Design the hollow link between the elbow and the forearm's roll joint of a rover's arm. Cables run inside it.

Datum: the elbow's axis, in the plane of the link's elbow mouth. The link rises from that plane.
- Elbow: a joint 92 mm across, whose 85.96 mm spigot enters 16 mm. It has M3 threads 12 mm in, every 45° except on the side toward the roll joint.
- Roll joint: 74 mm across, its axis square to the elbow's and 10.5 mm below the mouth plane, its mouth 188 mm from the elbow's axis. The spigot is 67.96 mm and enters 15.5 mm, with four M3 threads 12 mm in, at 45° to the elbow's axis.
- Behind its spigot, the roll joint's housing is 63 mm across to 20 mm into the link. Its motor, 55 mm across, reaches 31 mm; its 52 mm driver board reaches 41 mm, and the sockets, on the board's upper half only, 46 mm.

The elbow's peak torque is 110 N m. Outside surfaces must be smooth and keep sand out. Two a year.

The link is a closed, curved tube with two round mouths at right angles. Milled halves would need a long seam, so I cast it in A356, in sand, on a core. The two open mouths support the core and let the sand out.

Elliptical sections blend from the wide elbow end through a slimmer waist to the roll joint. The wall is 3.3 to 4.1 mm, near the least that a sand mould fills reliably. Strength would allow less: at the waist, about 58 × 64 mm, the modulus is near 8,400 mm³, and 110 N m gives only 13 MPa.

A casting can't locate a joint, so the collars get extra stock and are bored to 86 and 68 mm, 16 mm deep. That leaves 3 mm of wall and 0.04 mm of play on the spigots. Deeper in, the cast wall clears the roll joint's 63 mm housing by only 1 mm and its board's lower edge by about 1.5 mm, and a sand core can sit that far off. So the roll end is also cleared in the same setting, at 65 mm across to 21 mm deep and at 53 mm across to 42 mm deep. Where the core sat true, these cuts remove nothing. Countersunk M3 screws, seven and four, sit flush in the collars. The elbow has none in the crook, where no key would reach. Paint closes the surface.

The part in build123d (millimetres):

```python
"""Forearm shell."""

import math
from collections import namedtuple
from build123d import *

X, Y, Z = Vector(1, 0, 0), Vector(0, 1, 0), Vector(0, 0, 1)
BOTH = (1, -1)
CUT = Mode.SUBTRACT


def polar(r, degrees):
    return r * math.cos(math.radians(degrees)), r * math.sin(math.radians(degrees))


def circle(diameter, count, start=0):
    """A bolt circle."""
    return [polar(diameter / 2, start + k * 360 / count) for k in range(count)]


def pinned(diameter, count):
    """A bolt circle with two opposite dowels in it: the screws' places, and the dowels'."""
    spots = circle(diameter, count)
    return [p for k, p in enumerate(spots) if k % (count // 2)], spots[::count // 2]


CLEAR = {2: 2.4, 3: 3.4, 4: 4.5, 5: 5.5, 6: 6.6, 8: 9}
SMALL_DOWEL_D = 3
DOWEL_SLIP = 0.05  # over its nominal size, the hole in which a dowel's free end slides
WIDE_DOWEL_SLIP = 0.08  # the same for a driven dowel in a bought flexspline or bearing ring, which a pilot centres
Gear = namedtuple("Gear", "spline_d cup_d length ring_d bore width outer screw sink inner dowels inner_hole boss")
Boss = namedtuple("Boss", "d face bore t screws pins screw pin hub", defaults=[0])  # of a flexspline; pin: its dowels' holes; hub: the adapter between it and the bearing
FORE_L = 208
Joint = namedtuple("Joint", "name d gear stator length rotor collar spring")
LARGE_BOSS, SMALL_BOSS = Boss(40, 40, 24, 7, *pinned(33, 12), 4, SMALL_DOWEL_D + WIDE_DOWEL_SLIP), Boss(27, 27, 15, 5, *pinned(21, 8), 3, SMALL_DOWEL_D + DOWEL_SLIP, 4.5)
LARGE = Joint("Large", 92, Gear(79, 63, 17, 80, 25, 12, circle(72, 12, 7.5), 3, 5.5, LARGE_BOSS.screws, LARGE_BOSS.pins, CLEAR[4], LARGE_BOSS), 66, 20, 41, range(-135, 180, 45), 0.4)
SMALL = Joint("Small", 74, Gear(64, 43, 17, 70, 20, 12, circle(57, 6), 3, 5.5, *pinned(32, 8), CLEAR[3], SMALL_BOSS), 50, 13.5, 30, range(-135, 180, 90), 0.25)
SHELL_T = 3
BAND_W = 20
SEAM = 1
COLLAR_L = 16
COLLAR_SCREW = 12
CAST_STOCK, COLLAR_SINK_D = 1.5, 7.12
MOUTH = (BAND_W + SEAM) / 2
FORE_ROWS = [(-46, 18, 46, 38, 46, 3.4, 3.3), (-48, 21, 42, 61, 46, 4, 3.4), (-54, 20, -6, 63, 44, 3.8, 4.1), (-66, 10, -52, 61, 38, 3.3, 3.6), (-92, -6, -96, 52, 32, 3.3, 3.3), (-128, -30, -132, 38, 33, 3.3, 3.3), (-156, -47.5, -162, 26.5, 37, 3.3, 3.3)]


def aim(point, way):
    return Plane(origin=point, z_dir=way).location


def frame(origin, x_dir, z_dir):
    return Plane(origin, x_dir, z_dir).location


def skin(rows, inside=False):
    """A smooth link through elliptical sections that fan round its elbow, straight between the first two and the last two."""
    def rail(column, side):
        points = [Vector(r[column], 0, r[column + 1]) for r in rows]
        ways = [(b - a).normalized() for a, b in zip(points, points[1:])]
        tangents = [(u + v).normalized() for u, v in zip(ways[:1] + ways, ways + ways[-1:])]
        return [p + Y.cross(t) * r[5] * side * inside for p, t, r in zip(points, tangents, rows)]

    weights = [1, 1 / 3, 1 / 3, 1]
    arch = lambda a, b, bulge, s: [a, a + bulge * s, b + bulge * s, b]
    nets = [(a, b, Y * 2 * (r[4] - r[6] * inside)) for a, b, r in zip(rail(0, 1), rail(2, -1), rows)]
    knots = [nets[1], *([(u + v) / 2 for u, v in zip(p, q)] for p, q in zip(nets[2:-3], nets[3:-2])), nets[-2]]
    spans = [nets[:2], *zip(knots, nets[2:-2], knots[1:]), nets[-2:]]
    faces = [Face.make_bezier_surface([arch(*net, s) for net in span], [weights] * len(span)) for span in spans for s in BOTH]
    ends = [Face(Wire([Edge.make_bezier(*arch(*net, s), weights=weights) for s in BOTH])) for net in (nets[0], nets[-1])]
    return Solid(Shell(faces + ends))


def radial(joint, r, z):
    """A collar's screws; there is none in the crook of a link, where no key would reach it."""
    return [((*polar(r, a), z), Vector(polar(1, a))) for a in joint.collar]


def collar_screws(joint, place):
    """The countersunk holes round a link's mouth; place has z into the link."""
    with Locations(*[place * aim(point, way) for point, way in radial(joint, joint.d / 2 + 0.5, COLLAR_SCREW)]):
        CounterSinkHole(CLEAR[3] / 2, COLLAR_SINK_D / 2 + 0.5, SHELL_T + 1.5, 90)


def limb_mouth(length):
    return frame((-length, 0, -MOUTH), Z, X)


def collar_rows(joint, place):
    """The two round sections of a collar, with stock for its bore."""
    r, wall = joint.d / 2, SHELL_T + CAST_STOCK
    edges = [[(place * Pos(x, 0, z)).position for x in (-r, r)] for z in (0, COLLAR_L + 1)]
    return [(a.X, a.Z, b.X, b.Z, r, wall, wall) for a, b in edges]


def link_rows(link):
    return [*collar_rows(*link.collars[0]), *link.rows, *collar_rows(*link.collars[1])[::-1]]


Link = namedtuple("Link", "rows collars")
FOREARM = Link(FORE_ROWS, [(LARGE, Location()), (SMALL, limb_mouth(FORE_L - BAND_W))])
link = FOREARM

with BuildPart() as p:
    add(skin(link_rows(link)))
    add(skin(link_rows(link), True), mode=CUT)
    for joint, place in link.collars:
        with Locations(place):
            Cylinder(joint.d / 2 - SHELL_T, 2 * COLLAR_L, mode=CUT)
        collar_screws(joint, place)

result = p.part
```
